- The tread of a slow rover's driven wheel, for snow, slush and stone. 60 a year.
- Datum: the wheel's middle plane and axle.
- Rim: 119.6 mm across and 60 mm wide, centred. Three keyways, 4.3 mm wide and 1 mm deep, run from its inboard edge to the middle.
- Room: 72 mm from the axle, and 62 mm inboard of the middle plane, where the leg passes.
- Load: up to 35 N on the wheel; drive torque up to 1.9 N m.
- It must grip on a 20° slope, and sink little in soft snow.
- Rolling diameter: 130 mm, which sets speed and ground height.
- Down to -10 °C.

A 20° slope needs a friction of at least 0.36. Natural rubber of 70 Shore A gives about 0.8 on dry stone and stays flexible in frost. On packed snow rubber alone gives only about 0.2 to 0.3, too little for that slope: there the ribs must bite, and whether they hold is still to be tried. I press it in a mould: two cores form the inside and four jaws draw out of the tread.

To sink little, the tyre takes nearly all the width there is: 120 mm, which leaves 2 mm to the leg. The ring is 2.5 mm thick in the middle and 2 mm at the edges. Outside the 60 mm rim it stands free, so a sharp stone can fold its edge; that is the price of the width.

Thirty-two ribs, 2 mm thick, rise to 130 mm across at the crown. They bow by 9.4 mm, which gives them some edge against sideways slip too.

Inside, a ledge stops the rim in the middle of the tyre. Three keys, 4 mm wide and 0.9 mm high, back up the glue against the drive torque.

The part in CadQuery (millimetres):

```python
"""Tyre."""

import math
import cadquery as cq

WHEEL_R, TYRE_W = 65, 120
TYRE_BORE, TYRE_CROWN, TYRE_EDGE, RIBS, RIB_T, RIB_BOW, RIB_EDGE = 60, 62.5, 62, 32, 2, 10, 64
RIM_W = 60
KEY_W = 4
KEY_H = 0.9
KEYS = 3


def barrel(bore, crown, edge):
    """A tyre's ring, which is higher in the middle than at its edges."""
    return (
        cq.Workplane("XZ")
        .moveTo(edge, -TYRE_W / 2)
        .threePointArc((crown, 0), (edge, TYRE_W / 2))
        .lineTo(bore, TYRE_W / 2)
        .lineTo(bore, -TYRE_W / 2)
        .close()
        .revolve(360, (0, 0, 0), (0, 1, 0))
    )


def make_rib():
    """A bowed rib, cut to the tyre's outer shape."""
    half = TYRE_W / 2 + 2
    bow_r = (half**2 + RIB_BOW**2) / (2 * RIB_BOW)
    angle = math.asin(half / bow_r)
    outer, inner = bow_r + RIB_T / 2, bow_r - RIB_T / 2

    def end(r, side):
        return (r * math.cos(angle) - bow_r, side * r * math.sin(angle))

    return (
        cq.Workplane("YZ")
        .workplane(offset=TYRE_BORE - 2)
        .moveTo(*end(outer, -1))
        .threePointArc((RIB_T / 2, 0), end(outer, 1))
        .lineTo(*end(inner, 1))
        .threePointArc((-RIB_T / 2, 0), end(inner, -1))
        .close()
        .extrude(10)
        # the ring's seam is turned away from the rib
        .intersect(barrel(TYRE_BORE + 0.5, WHEEL_R, RIB_EDGE).rotate((0, 0, 0), (0, 0, 1), 180))
    )


def make_tyre():
    rib = make_rib().val()
    ribs = cq.Workplane("XY").polarArray(0, 0, 360, RIBS).eachpoint(lambda loc: rib.moved(loc))

    # the ledge that the rim stops on
    ledge = (
        cq.Workplane("XZ")
        .polyline([
            (TYRE_BORE + 0.5, -RIM_W / 2),
            (TYRE_BORE - 2, -RIM_W / 2),
            (TYRE_BORE - 2, -RIM_W / 2 - 1),
            (TYRE_BORE + 0.5, -RIM_W / 2 - 4),
        ])
        .close()
        .revolve(360, (0, 0, 0), (0, 1, 0))
    )

    keys = (
        cq.Workplane("XY", origin=(0, 0, -RIM_W / 2))
        .polarArray(TYRE_BORE, 90, 360, KEYS)
        .rect(2 * KEY_H, KEY_W)
        .extrude(RIM_W / 2 - 1)
    )

    return (
        barrel(TYRE_BORE, TYRE_CROWN, TYRE_EDGE)
        .rotate((0, 0, 0), (0, 0, 1), 3)
        .union(ribs)
        .union(ledge)
        .union(keys)
    )


result = make_tyre()
```
